Until a motor is wired up, its power connector must be kept free of dust and knocks.

What the cap fits:
- a round threaded metal shell, 31.75 mm across, that stands 19.7 mm above a 38 mm square flange;
- pins that end inside the shell, below its rim;
- four screws in the flange's corners, whose washers come within 17.5 mm of the shell's axis.

What it must do:
- go on and come off by hand, without tools or turning;
- stay on in transport, in any position;
- leave the connector's thread unmarked;
- add no more than 15 mm to the connector's height.

12,000 a year. It is not part of the motor's water seal.

A push-on cap needs a material that stretches and springs back, so it is injection moulded in TPE, which also spares the thread.

The bore is 30.96 mm at its tight end, 2.5% under the shell, and that stretch is the whole fastening. It widens slightly toward the mouth, where a 0.4 mm lead-in starts it over the shell's rim. The side wall is about 1.8 mm thick near the top.

The mouth rests on the flange. The crown is domed, with its inside 26 mm up at the centre, above the 19.7 mm shell. The outside is 34.6 mm at its widest, within the flange. At the mouth it is 34.2 mm; stretched over the shell, it grows to about 34.8 mm and still clears the screws' washers by about 0.1 mm. With a small nib on top the cap is 30.5 mm high, 10.8 mm above the shell.

CAD program (CadQuery, mm):

```python
"""Power cap."""

import cadquery as cq

POWER_SHELL = 31.75
POWER_CAP = dict(shell=POWER_SHELL, mouth=17.1, widest=(17.3, 17), shoulder=(14.5, 24.7), top=27.5, nib=(3, 3), wall=1.5)
CAP_GRIP = 0.025  # the share by which a cap is smaller than its shell


def dust_cap(shell, mouth, widest, shoulder, top, nib, wall):
    bore = shell * (1 - CAP_GRIP) / 2
    return (
        cq.Workplane("XZ")
        .moveTo(bore, widest[1] + wall)
        .lineTo(bore + 0.1, 0.6)
        .lineTo(bore + 0.5, 0)
        .lineTo(mouth, 0)
        .lineTo(*widest)
        .spline([shoulder, (nib[0], top)], tangents=[(0, 1), (-1, 0.1)], includeCurrent=True)
        .spline(
            [(nib[0] / 2, top + 0.6 * nib[1]), (0, top + nib[1])],
            tangents=[(-1, 0.4), (-1, 0)],
            includeCurrent=True,
        )
        .lineTo(0, top - wall)
        .spline(
            [(shoulder[0] - wall * 0.7, shoulder[1] - wall * 0.7), (bore, widest[1] + wall)],
            tangents=[(1, 0), (0, -1)],
            includeCurrent=True,
        )
        .close()
        .revolve(360, (0, 0, 0), (0, 1, 0))
    )


result = dust_cap(**POWER_CAP)
```
